A helmet's right cheek pad fills the space between a hard foam block and the wearer's cheek, which lies 8 to 14 mm from the face of a thin backing sheet. It is worn for hours, gets damp with sweat, and sits under a sewn cloth cover 1 mm thick; the backing sheet is cut to follow the pad's outline. On the backing's face (x rearward, y up, in mm), three snap fasteners at (-68, 12), (-60, 42) and (-22, 76) have flanges 16 mm across that stand 1 mm high. The ear's hollow begins at x = -1, and the chin strap needs the area from x = -31 to -1 below y = 43. The maker needs 40,000 a year.

Steady, gentle pressure on cheeks that differ by 6 mm asks for a thick soft foam. I make the pad 15 mm thick, or 16 mm with its cloth, so the cheek presses it in by 2 to 8 mm.

The outline fills the area ahead of the ear and steps back at the lower rear corner, where the strap comes through. It is drawn 1 mm inside the cover's outline, so the cloth fits over the foam. An 8 mm radius runs round the whole inner edge, so there is no ridge against the face when the helmet is pulled on.

Three round recesses in the back, 16.4 mm across and 1 mm deep, take the snaps' flanges, and the foam lies flat on its backing. It is foamed in a shut mould, which gives the rounded edge and the recesses without trimming.

CAD program (OpenSCAD, mm):

```openscad
// Right cheek pad.

$fn = 96;

CLOTH_T = 1;
SNAP_FLANGE = [16, 1];
CHEEK_PAD = [
    [[-77, -3, 12], [-31, 13, 11], [-31, 43, 4], [-1, 43, 11],
     [-1, 95, 12], [-58, 95, 13], [-60, 57, 15], [-91, 38, 12]],
    16, 9
];  // outline on its seat, thickness and edge radius
CHEEK_SNAPS = [[-68, 12], [-60, 42], [-22, 76]];

eps = 0.01;

// Outward normal of the side from a to b, on a counterclockwise outline.
function normal(a, b) =
    let (d = [b.x - a.x, b.y - a.y])
    [d.y, -d.x] / norm(d);

// Points of a closed outline through corners [x, y, radius], moved outward by grow.
function outline(corners, grow = 0) =
    let (count = len(corners))
    [
        for (i = [0 : count - 1])
            let (
                c = corners[i],
                m = normal(corners[(i + count - 1) % count], c),
                n = normal(c, corners[(i + 1) % count]),
                convex = sign(cross(m, n)),
                r = max(c[2] + convex * grow, min(c[2], 0.5)),
                centre = [c.x, c.y] + (m + n) * ((grow - convex * r) / (1 + m * n)),
                start = atan2(m.y, m.x),
                sweep = atan2(cross(m, n), m * n),
                steps = ceil(abs(sweep) * $fn / 360)
            )
            for (k = [0 : steps])
                let (a = start + sweep * k / steps)
                centre + convex * r * [cos(a), sin(a)]
    ];

// A pad's shape on its stiffener, less inset.
module cushion(corners, thick, edge, inset) {
    height = thick - inset;
    fillet = edge - inset;
    steps = ceil($fn / 4);

    // [height, grow] of each ring, from the seat up over the rounded edge
    rings = concat(
        [[0, -inset]],
        [for (k = [0 : steps])
            let (a = 90 * k / steps)
            [height - fillet + fillet * sin(a), -inset - fillet * (1 - cos(a))]]
    );
    count = len(outline(corners, -inset));
    last = (len(rings) - 1) * count;

    points = [
        for (ring = rings)
            for (p = outline(corners, ring[1]))
                [p.x, p.y, ring[0]]
    ];
    sides = [
        for (j = [0 : len(rings) - 2])
            for (i = [0 : count - 1])
                let (a = j * count + i, b = j * count + (i + 1) % count)
                each [[a, a + count, b + count], [a, b + count, b]]
    ];
    bottom = [for (i = [0 : count - 1]) i];
    top = [for (i = [count - 1 : -1 : 0]) last + i];

    polyhedron(points = points, faces = concat([bottom, top], sides), convexity = 6);
}

shape = CHEEK_PAD;
snaps = CHEEK_SNAPS;

module snap_seats() {
    for (p = snaps)
        translate([p.x, p.y, -eps])
            cylinder(r = SNAP_FLANGE[0] / 2 + 0.2, h = SNAP_FLANGE[1] + eps);
}

difference() {
    cushion(shape[0], shape[1], shape[2], CLOTH_T);
    snap_seats();
}
```
